- One of two folding blades of a drone rotor that turns anticlockwise, seen from the side toward which it lifts.
- Datum: the blade's pivot, 10 mm from the rotor axis and parallel to it.
- The pivot is a fixed post of 4.6 mm between two plates 2.8 mm apart.
- Between the plates stand a central boss, 8.6 mm across, and two stops of 5 × 1.3 mm, 8.9 mm either side of the rotor axis, square to the line through the pivots. The blade must swing at least 90° each way.
- The next rotor's axis is 230 mm away: stay within 112 mm of your own.
- Hover: 0.94 N per blade at 5,100 rpm, for the least power. Full throttle: 2.65 N. Top speed: 9,000 rpm.
- Grit, grass, 0 to 40 °C.
- 240,000 a year.

Hover power falls as the disc grows, so the blade uses the room: its tip runs 109 mm from the rotor axis. I mould it in PA6-GF30, stiff and cheap enough for a part that gets broken.

In hover the air comes down at 4.5 m/s, while the blade moves at 44 m/s at three quarters of its radius. That is 6° of inflow, so a setting near 12° leaves 6° of attack. The twist runs from 16° at the widest part, 24 mm of chord, to 10° near the tip. Edges stay 0.9 mm thick so that the mould fills.

At 9,000 rpm the 3.1 g blade pulls with 146 N. The eye, 8.4 mm round a 4.8 mm hole and 2.6 mm thick, carries it at 16 MPa.

The eye has 0.2 mm of play between the plates. The blade can rise by 1.4°, and then its pull carries most of the lift instead of bending the root. The neck is only 7 mm wide, to swing past the stops.

The part in FreeCAD (millimetres):

```python
"""Blade CCW."""

import math
import FreeCAD as App
import Part
from FreeCAD import Vector

DRAFT = 1.0
POST_D = 4.6
EYE_D = 8.4
EYE_THICK = 2.6
BLADE_ROWS = [(2.6, 3.0, 0, -3.0, 0, 2.4), (6, 3.4, 0, -3.6, 0, 2.4), (10, 4.4, 0.3, -6.2, -0.3, 2.3), (14, 5.6, 1.1, -10.8, -1.9, 2.2), (19, 6.9, 1.9, -13.5, -3.4, 2.1), (25, 8.0, 2.5, -14.3, -3.9, 2.0), (33, 8.8, 2.8, -14.0, -3.7, 1.9), (45, 8.3, 2.8, -12.7, -2.8, 1.7), (60, 7.3, 2.5, -10.7, -1.7, 1.5), (75, 6.3, 2.2, -8.6, -0.8, 1.3), (87, 5.4, 2.0, -7.1, -0.2, 1.2), (93, 4.2, 1.8, -6.3, 0, 1.15), (97, 0.2, 1.2, -5.8, 0.2, 1.1), (99.3, -2.4, 0.9, -5.2, 0.4, 1.05)]
AEROFOIL = {0: 0, 0.1: 0.62, 0.3: 1, 0.55: 0.86, 0.8: 0.42, 1: 0}  # share of the chord: share of the thickness
BLADE_EDGE = 0.9  # thick enough to fill


def lean(depth, draft=DRAFT):
    return depth * math.tan(math.radians(draft))


def peg(at, d, z0, z1):
    """A round boss or core pin that narrows from z0 to z1."""
    height = abs(z1 - z0)
    way = math.copysign(1, z1 - z0)
    return Part.makeCone(d / 2, d / 2 - lean(height), height, Vector(*at, z0), Vector(0, 0, way))


def rod(at, d, z0, z1):
    return Part.makeCylinder(d / 2, z1 - z0, Vector(*at, z0))


def spindle(at, d, low, parting, top):
    """A round body that has its draft both ways from the parting."""
    return [peg(at, d, parting, low), peg(at, d, parting, top)]


def blade_line(row, t, side=0):
    """A point of one section, t of the way from the leading edge: on its mean line, or on its upper or lower face."""
    x, lead_y, lead_z, trail_y, trail_z, thick = row
    camber = 0.045 * (lead_y - trail_y) * min(max(x - 8, 0) / 10, 1)
    high = BLADE_EDGE + (thick - BLADE_EDGE) * AEROFOIL[t]
    return Vector(x, lead_y + (trail_y - lead_y) * t + BLADE_EDGE * (t - 0.5), lead_z + (trail_z - lead_z) * t + 4 * camber * t * (1 - t) + side * high / 2)


def blade_section(row):
    faces = []
    for side in (1, -1):
        curve = Part.BSplineCurve()
        curve.interpolate(Points=[blade_line(row, t, side) for t in AEROFOIL], Parameters=[float(t) for t in AEROFOIL])
        faces.append(curve.toShape())
    noses = [Part.Arc(blade_line(row, t, 1), blade_line(row, t) + Vector(0, BLADE_EDGE * (0.5 - t), 0), blade_line(row, t, -1)).toShape() for t in (0, 1)]
    return Part.Wire([faces[0], noses[1], faces[1], noses[0]])


def blade_eye():
    return spindle((0, 0), EYE_D, -EYE_THICK / 2, 0, EYE_THICK / 2)


def make_blade_ccw():
    # solid, smooth, open, up to degree 8
    blade = Part.makeLoft([blade_section(row) for row in BLADE_ROWS], True, False, False, 8)
    blade = blade.multiFuse(blade_eye()).removeSplitter()
    return blade.cut(rod((0, 0), POST_D + 0.2, -2, 2)).removeSplitter()


result = make_blade_ccw()
Part.show(result)
```
